- Runs between four small steel balls and a flat glass-fibre deck, in the ball castor of a light indoor robot. At one of the two castors, the deck has a slot 9 x 1.8 over two of the balls.
- Take depths from the deck's underside, in mm.
- Small balls: 3 diameter, centres at depth 2.5, spaced at 90° on a radius of 5.2. They roll on this part.
- The large ball they support is 12 across, with its centre at depth 7.9.
- The surrounding shell has a round seat 13.2 across and 1 deep, open to the deck.
- The small balls are held apart by shallow windows in the shell. They must not wander inward out of them, even with the robot upside down.
- Worst load: the whole robot on one castor, 4.2 N.
- It may go in at any rotation; 40,000 a year.

The balls' depth sets the thickness: 2.5 − 1.5 = 1 mm. A 13 mm disc drops into the 13.2 mm seat, and the deck backs it, except over the 1.8 mm slot, which the disc bridges. So 4.2 N hardly bends it. Acetal gives the balls a smooth, dry track and moulds quickly.

The useful feature is a ring on the lower face, 7.3 mm across and 1.5 mm deep. Its outer radius of 3.65 mm plus the ball's 1.5 mm stops a ball at about 5.15 mm, just inside its running radius of 5.2 mm. The balls so stay in their windows in any attitude.

The ring must also miss the large ball. Its wall thins from 1.1 mm at the root to 0.55 mm at the tip, which leaves about 0.2 mm there.

The gate sits on a flat cut 0.6 mm into the rim. Any stub then has 0.7 mm before it touches the shell, so it needs no trimming flush.

CAD program (OpenSCAD, mm):

```openscad
// Castor cap.

$fn = 96;
eps = 0.01;

DRAFT = 0.6;  // degrees, on moulded walls
LEAN = tan(DRAFT);
CAP_D = 13;
CAP_T = 1;
CAP_CHAMFER = 0.15;
CAP_FLAT = 0.6;  // on its rim, so that the stub of the gate stays clear of the shell
CAP_RING_D = 7.3;
CAP_RING_H = 1.5;
CAP_RING_WALL = [1.1, 0.55];  // wall at root and tip; it keeps the support balls in their windows

module cap_profile() {
    r = CAP_RING_D / 2;
    root = CAP_RING_WALL[0];
    tip = CAP_RING_WALL[1];
    polygon([
        [0, -CAP_T],
        // ring
        [r - root, -CAP_T],
        [r - tip, -CAP_T - CAP_RING_H],
        [r, -CAP_T - CAP_RING_H],
        [r + CAP_RING_H * LEAN, -CAP_T],
        // chamfered rim
        [CAP_D / 2 - CAP_CHAMFER, -CAP_T],
        [CAP_D / 2, -CAP_T + CAP_CHAMFER],
        [CAP_D / 2, 0],
        [0, 0]
    ]);
}

module cap() {
    difference() {
        rotate_extrude() cap_profile();
        translate([CAP_D / 2 - CAP_FLAT, -CAP_D / 2, -CAP_T - eps])
            cube([CAP_FLAT + eps, CAP_D, CAP_T + 2 * eps]);
    }
}

cap();
```
